Under the nose of our robot a steel weapon spins 3.5 mm above the arena floor. We need something fixed beneath its shaft that touches down first, and that also holds the weapon's bearings on. All heights are from the floor, in mm, with the robot level.

The shaft is fixed, 10 in diameter, and ends at 4.3 with an M4 thread on its axis. The lower bearing's inner ring starts at 4.0; it is 13.8 outside, and everything beyond it spins. The weapon reaches 69 ahead of the shaft. The front tyres touch the floor 15.7 behind it, and the nose dips about that line.

Floor seams stand up to 0.5 proud and must neither snag it nor be touched on the level. A bad landing can put 650 N on its edge. Two a year, and it should come off with one key.

A round plate works whichever way the robot slides. It is 33 mm across and 1.8 mm thick, with its underside 1 mm off the floor, above the seams. When the nose dips, the flat's front edge lands at atan(1 / 30.7) = 1.9°; the weapon would need 2.4°. The rim rises 1 mm over its last 1.5 mm and rides over seams.

In the middle a 13.5 mm boss presses on the bearing's inner ring and on nothing that turns. It stops 0.3 mm short of the shaft's end, so the M4 screw clamps the ring. The screw's head is countersunk, clear of the floor.

With 650 N at the edge of the flat, 8.25 mm outside the boss, the plate bends where the boss holds it, 13.5 mm wide: 5,360 N mm on 7.3 mm³, or 735 MPa. That and the scraping call for 42CrMo4, turned from quenched and tempered bar, which yields at 750 MPa in this size. At the point of the boss nearest the load the stress is higher and the surface may yield a little, but the plate folds only at about 750 × 13.5 × 1.8² / 4 / 8.25 = 990 N. A gap of 0.7 mm remains to the weapon.

The model, in build123d:

```python
"""Skid. Clamps the bearings' inner rings on the shaft, and keeps the disc off the floor; its ramp rides over seams.
The origin lies on the shaft's axis, in the skid's underside, 1 mm above the floor; z points up."""

from build123d import *

HUB_Z1 = 17.2
HUB_BEARING = (10, 13.8, 22, 6)  # 6900, 1.27 kN static
RACE_SPACER_D, RACE_SPACER_T = 13.5, 1.2  # the spacer between the inner rings is as thick as the rib between the outer ones
HUB_BEARING_ZS = (HUB_Z1 - 2 * HUB_BEARING[3] - RACE_SPACER_T, HUB_Z1 - HUB_BEARING[3])
SKID_Z, SKID_D, SKID_T, SKID_RAMP, M4_CLEAR, M4_SINK_D = 1, 33, 1.8, (1.5, 1), 4.5, 9  # in a dip of the nose it lands at 1.9 degrees, before the disc at 2.4


def half_section(*points):
    """The section of a round piece, as (radius, z)."""
    with BuildSketch(Plane.XZ) as section:
        with BuildLine():
            Polyline(*points, close=True)
        make_face()
    return section.sketch


SKID_H = HUB_BEARING_ZS[0] - SKID_Z

r, boss = SKID_D / 2, RACE_SPACER_D / 2
with BuildPart() as skid:
    revolve(half_section((M4_SINK_D / 2, 0), (r - SKID_RAMP[0], 0), (r, SKID_RAMP[1]), (r, SKID_T), (boss, SKID_T), (boss, SKID_H),
                         (M4_CLEAR / 2, SKID_H), (M4_CLEAR / 2, (M4_SINK_D - M4_CLEAR) / 2)))

result = skid.part
```
